At the back of each rubber track a wheel turns the track upwards. It turns on a fixed axle, 100 mm above the track's running face.

All widths count from the wheel's middle plane, the same to both sides. The track has two rows of guide horns, 26 mm high, which reach out to 31 mm at their base. The frame's plates stand at 70 mm. On each side a 6205 ball bearing (25 × 52 × 15) lies from 38 to 53 mm, and a seal of 52 mm outside diameter from 54 to 61 mm. A fixed cap of 56 mm diameter starts at 63 mm.

Track pull reaches 9 kN at full torque and 17 kN when a stone jams. The wheel runs in grit and mud, and hirers don't look after it. Yearly need: 240.

The horns run through the middle, so the wheel needs two treads with a groove between them. This is a round solid that must stand grit and shocks. Ductile iron, sand-cast, gives the shape near its size; the treads and bearing seats are then turned.

The treads are 200 mm across and start 34 mm from the middle, 3 mm outside the horns. They end at 68 mm, 2 mm from the plates. The groove is 112 mm across, which leaves 18 mm over the horns' tips for mud.

Each end has one bore for bearing and seal, 52 mm with a light press, down to a shoulder at 38 mm. The end face round the bore stands at 62 mm, so the cap's flange covers it with a 1 mm gap. There are no windows or spokes. That costs weight, about 16 kg, but leaves no openings for stones to jam in.

The model, in build123d:

```python
"""Rear idler."""

from build123d import *

REAR_IDLER_D = 200
PLATE_GAP = 70
CAP_L = 16
SHIM_T = 1
WHEEL_BEARING = (52, 15, 33.6)
BEARING_PRESS = 0.015
ROLLER_HALF = 62


def outline(corners):
    """A face through corners (x, y) or (x, y, radius)."""
    with BuildSketch() as face:
        Polygon(*[c[:2] for c in corners], align=None)
        for x, y, radius in (c for c in corners if len(c) > 2):
            fillet(face.vertices().sort_by_distance((x, y, 0))[0], radius)
    return face.sketch


def half(profile):
    """The half section (radius, z) of a round piece."""
    return Plane.XZ * outline(profile)


def both_ends(profile):
    """A half section that is alike at both ends, from its upper half."""
    return [*profile, *[(r, -z, *rest) for r, z, *rest in profile[::-1]]]


def cap_seat(gap):
    """Where the dust cap meets the bearing, for an axle between faces at +-gap."""
    return gap - SHIM_T - CAP_L


def wheel_bore(gap, bearing=WHEEL_BEARING):
    """The upper half of a wheel's bore, which holds bearing and seal."""
    seat, end = cap_seat(gap) - bearing[1], gap - 8
    r = (bearing[0] - BEARING_PRESS) / 2
    return [(r + 1, end), (r, end - 1), (r, seat), (bearing[0] / 2 - 4, seat)]


TREAD_IN = 34  # the treads run outside the track's guide horns
REAR_WHEEL = both_ends([(56, TREAD_IN, 8), (REAR_IDLER_D / 2, TREAD_IN), (REAR_IDLER_D / 2, ROLLER_HALF + 4), (REAR_IDLER_D / 2 - 2, ROLLER_HALF + 6),
                        (88, ROLLER_HALF + 6), (82, ROLLER_HALF), *wheel_bore(PLATE_GAP)])

with BuildPart() as p:
    revolve(half(REAR_WHEEL))

result = p.part
```
